Behind a rover's flat nose, a swivel caster has to be carried out of doors, 60 a year. Distances are from the nose's face and centreline, heights from the ground. The nose has four M8 threads at ±48, 90 and 122 high. The caster's top plate, 95 mm wide and 114 long, hangs with its upper face at 228 mm, centred 194 mm out, on four M8 bolts 67 mm apart across and 92 along. Its wheel swivels right round and sweeps a radius of 141 mm, up to 200 mm high. Above that its fork sweeps a radius of 67 mm, up to 211 mm high. A hood 68 mm wide stays on the nose between 73 and 190 high, and stands 35 mm out. The wheel pushes up with as much as 400 N, at most 234 mm from the nose. Workers' hands reach the edges.

The load needs a deep arm, while the wheel and the hood need the space under it. One 5 mm blank of 5052-H32 gives both: a top for the caster, two upright cheeks 152 mm apart outside, and two feet turned inward to the nose. No weld is needed. The feet are bent first, then the cheeks.

The feet stop 35 mm from the centreline, 1 mm clear of the hood. The cheeks' lower legs reach only 59 mm out. Their inner corner is then 152.5 mm from the swivel, and the tyre passes with about 12 mm to spare.

Each cheek is narrowest, about 28 mm, where leg meets arm. There 400 N at 142 mm is 57 N m on 2 × 5 × 28² / 6 = 1,307 mm³, or 44 MPa, against a yield of 193. The feet work harder. At the nose the load is 400 N at 234 mm, or 94 N m, and the feet bear on their upper edges, 49 mm above the lower screws. If these two screws alone hold, each pulls 955 N. From the screw's head to the middle of the cheek is 19 mm, so half the foot's height takes 18 N m on 33 × 5² / 6 = 138 mm³, or about 132 MPa, still below yield. The blank is tumbled to take off the sharp edges, then powder-coated.

The part in build123d (millimetres):

```python
"""Caster bracket. A top, two cheeks and two feet from one blank; y = 0 is the nose."""

from build123d import *

SHEET, SHEET_R = 3, 4  # hull sheet and its inside bend radius
PLATE, PLATE_R = 5, 6.5  # the bracket's plate and its inside bend radius
CLEAR = {3: 3.4, 4: 4.5, 5: 5.5, 6: 6.6, 8: 9}  # ISO 273 clearance holes
FLOOR_Z = 70
BAY_Z = FLOOR_Z + SHEET
NOSE_Y = -410
CASTER_Y = -604
CASTER_BOLTS = (67, 92)
BRACKET_X, BRACKET_TOP, BRACKET_REACH, BRACKET_BACK = 76, 233, 250, 80
ARM_Z, LEG_TOP, FOOT_X = 205, 139, 35
LEG = 59  # narrow enough for the tyre to swivel past with 12 to spare
BRACKET_BOLT_X, BRACKET_BOLT_Z = 48, (90, 122)


def at(point, way=(0, 0, 1)):
    """A place whose z axis points along way."""
    return Plane(origin=point, z_dir=way).location


def grid(centre, dx, dy):
    return [(centre[0] + x, centre[1] + y) for x in sorted({-dx / 2, dx / 2}) for y in sorted({-dy / 2, dy / 2})]


SIDES = (1, -1)
NORTH = (0, 1, 0)
BRACKET_BOLTS = [(side * BRACKET_BOLT_X, z) for side in SIDES for z in BRACKET_BOLT_Z]


def bent(points, t=SHEET, r=SHEET_R):
    """Section of a bent sheet: one face runs through the points, and the metal lies to their left."""
    outer = [Vector(p) for p in points]
    lefts = [(b - a).normalized().rotate(Axis.Z, 90) for a, b in zip(outer, outer[1:])]
    mitres = [lefts[0], *((a + b) / (1 + a.dot(b)) for a, b in zip(lefts, lefts[1:])), lefts[-1]]
    inner = [p + m * t for p, m in zip(outer, mitres)]
    with BuildSketch() as section:
        Polygon(*outer, *inner[::-1], align=None)
        for k in range(1, len(outer) - 1):
            turns_left = lefts[k - 1].cross(lefts[k]).Z > 0
            fillet(section.vertices().sort_by_distance(outer[k])[0], r + t if turns_left else r)
            fillet(section.vertices().sort_by_distance(inner[k])[0], r if turns_left else r + t)
    return section.sketch


def outline(points):
    """A polygon; a third number rounds that corner."""
    corners = [p[:2] for p in points]
    if sum(a[0] * b[1] - a[1] * b[0] for a, b in zip(corners, corners[1:] + corners[:1])) < 0:
        corners.reverse()
    with BuildSketch() as shape:
        Polygon(*corners, align=None)
        for x, y, radius in (p for p in points if len(p) > 2):
            fillet(shape.vertices().sort_by_distance((x, y, 0))[0], radius)
    return shape.sketch


bend = PLATE + PLATE_R
with BuildPart() as part:
    with BuildSketch(Plane.XZ.offset(bend)):
        add(bent([(BRACKET_X, BAY_Z), (BRACKET_X, BRACKET_TOP), (-BRACKET_X, BRACKET_TOP), (-BRACKET_X, BAY_Z)], PLATE, PLATE_R))
    extrude(amount=BRACKET_REACH - bend)
    with BuildSketch(Plane.YZ):
        add(outline([(-BRACKET_REACH, BRACKET_TOP), (-BRACKET_REACH, ARM_Z, 4), (-LEG - 44, ARM_Z, 16), (-LEG, 125, 60), (-LEG, BAY_Z, 3), (0, BAY_Z),
                     (0, LEG_TOP), (-bend - 3, LEG_TOP), (-BRACKET_BACK, BRACKET_TOP - bend - 2), (-BRACKET_BACK, BRACKET_TOP)]))
    extrude(amount=BRACKET_X + 1, both=True, mode=Mode.INTERSECT)
    with BuildSketch(Plane.XY.offset(BAY_Z)):
        add(bent([(BRACKET_X, -bend - 2), (BRACKET_X, 0), (FOOT_X, 0)], PLATE, PLATE_R))
        add(bent([(-FOOT_X, 0), (-BRACKET_X, 0), (-BRACKET_X, -bend - 2)], PLATE, PLATE_R))
    extrude(amount=LEG_TOP - BAY_Z)
    with Locations(*(at((x, 0, z), NORTH) for x, z in BRACKET_BOLTS), *(at((x, y, BRACKET_TOP)) for x, y in grid((0, CASTER_Y - NOSE_Y), *CASTER_BOLTS))):
        Hole(CLEAR[8] / 2, PLATE + 1)

result = part.part
```
